- Keeps mud and water off the control board and motor driver that ride on a field robot's rocking axle. Two a year.
- Datum: x, y from the middle of the box's place; z up from the 5 mm metal plate beneath.
- The plate reaches from x = -59 to 60 and y = -44 to 84; its last 12.5 mm at each x end rounds downward. A servo stands from y = 47 on.
- Control board: 74 x 48 mm, centred at (1, -13), M3 screws at ±32.5 and ±19.5 from there. Driver: 56 x 22 mm at (1, 26), screws ±23 along x. Undersides at z = 5; all screws go into the plate.
- Grommets for a 3 mm wall: 6 mm holes in the +y side at x = 3, z = 12.5, and in the +x side at y = -8 and -22.5, z = 17.5; 9 mm holes there at y = 13.5 and 26.5, z = 13.5.
- Lid on a 1 mm seal, with 2.9 mm tapping screws at (±44.5, ±37.5).
- With lid and screw heads, 29 mm of height.

The boards are screwed to the metal plate, so the box is a tub caught between them. Its floor is 2 mm thick, with six 7 mm bosses that lift the boards to 5 mm; their screws pass through and hold the box too. Silicone under the floor seals those holes.

It is sintered in PA12: two a year, with ports in two sides, are no case for a mould. The tub measures 98 x 84 mm and leaves the servo 5 mm. At the ends it reaches up to 2.5 mm over the plate's rounding, where the silicone fills a gap of about 0.25 mm.

The walls are 3 mm, as the grommets ask, and 23 mm high. Seal, 2 mm of lid and the screw heads bring that to 28.4 mm. Four corner bosses, inside the walls, take the lid's screws in 2.3 mm core holes. These end at the floor, so no water gets in through them. Walls and bosses together form one unbroken rim for the seal.

The model, in CadQuery:

```python
"""Axle box. x and y run from the middle of the axle, so the brief's datum, the middle of the box, lies at (127, -20)."""

import cadquery as cq

BOARD_INSET = 4.5
BOARD_LIFT = 5
AXLE_BOARD, AXLE_BOARD_AT = (74, 48), (128, -33)
AXLE_PLUGS = {"bridge": (-17.5, 18), "servo": (2, 18), "feed": (20, 19), "encoder": (31, 5), "bus": (31, -9.5)}
BRIDGE_AT = (128, 6)
BRIDGE_SCREW = 23
AXLE_BOX, AXLE_BOX_AT, AXLE_BOX_WALL, AXLE_BOX_FLOOR = (98, 84, 23), (127, -20), 3, 2
LID_SCREW = (44.5, 37.5)
LID_BOSS = 8
LID_R = 5
GROMMETS = {"Small": (3.5, 6, 9), "Large": (6, 9, 12)}  # cable, hole and flange
POWER_LEAD_Y, LEAD_Z = 6.5, {"servo": 12.5, "power": 13.5, "signal": 17.5}  # heights over the plate
CLEAR = {3: 3.4, 4: 4.5, 5: 5.5, 6: 6.6}
SIDES = (-1, 1)


def corners(a, b, about=(0, 0)):
    return [(about[0] + i * a, about[1] + j * b) for i in SIDES for j in SIDES]


def facing(at, way):
    """A place whose z axis points that way."""
    return cq.Plane(origin=at, normal=way)


def board_holes(size, at=(0, 0)):
    return corners(size[0] / 2 - BOARD_INSET, size[1] / 2 - BOARD_INSET, at)


BRIDGE_SCREWS = [(BRIDGE_AT[0] + s * BRIDGE_SCREW, BRIDGE_AT[1]) for s in SIDES]
PLATE_TAPS = board_holes(AXLE_BOARD, AXLE_BOARD_AT) + BRIDGE_SCREWS


def axle_plug(name):
    return tuple(a + b for a, b in zip(AXLE_BOARD_AT, AXLE_PLUGS[name]))


def box_ports():
    """The grommets of the axle box: the size, and a frame on the outside of the wall whose z points outward; z = 0 lies on the plate."""
    x, y = (middle + size / 2 for middle, size in zip(AXLE_BOX_AT, AXLE_BOX))
    return [("Small", facing((axle_plug("servo")[0], y, LEAD_Z["servo"]), (0, 1, 0))),
            *[("Small", facing((x, axle_plug(name)[1], LEAD_Z["signal"]), (1, 0, 0))) for name in ("encoder", "bus")],
            *[("Large", facing((x, s * POWER_LEAD_Y, LEAD_Z["power"]), (1, 0, 0))) for s in SIDES]]


LID_SCREWS = corners(*LID_SCREW, AXLE_BOX_AT)


def box_cavity():
    """The inside of the axle box, clear of its four bosses."""
    length, width, height = AXLE_BOX
    depth = height - AXLE_BOX_FLOOR
    floor = cq.Workplane("XY", origin=(*AXLE_BOX_AT, AXLE_BOX_FLOOR))
    bosses = (
        floor.pushPoints(corners(LID_SCREW[0] + LID_BOSS / 2, LID_SCREW[1] + LID_BOSS / 2))
        .rect(2 * LID_BOSS, 2 * LID_BOSS)
        .extrude(depth)
        .edges("|Z")
        .fillet(LID_BOSS / 2)
    )
    return floor.rect(length - 2 * AXLE_BOX_WALL, width - 2 * AXLE_BOX_WALL).extrude(depth).cut(bosses)


def make_axle_box():
    """A closed tub for axle board and motor bridge; their screws pass through its floor into the plate, which is z = 0."""
    length, width, height = AXLE_BOX
    box = (
        cq.Workplane("XY", origin=(*AXLE_BOX_AT, 0))
        .rect(length, width)
        .extrude(height)
        .edges("|Z")
        .fillet(LID_R)
        .cut(box_cavity())
    )
    lid_holes = cq.Workplane("XY", origin=(0, 0, AXLE_BOX_FLOOR)).pushPoints(LID_SCREWS)
    box = box.cut(lid_holes.circle(2.3 / 2).extrude(height - AXLE_BOX_FLOOR))

    taps = cq.Workplane("XY").pushPoints(PLATE_TAPS)
    box = box.union(taps.circle(3.5).extrude(BOARD_LIFT))
    box = box.cut(taps.circle(CLEAR[3] / 2).extrude(BOARD_LIFT))

    for size, port in box_ports():
        box = box.cut(cq.Workplane(port).circle(GROMMETS[size][1] / 2).extrude(-AXLE_BOX_WALL))
    return box


result = make_axle_box()
```
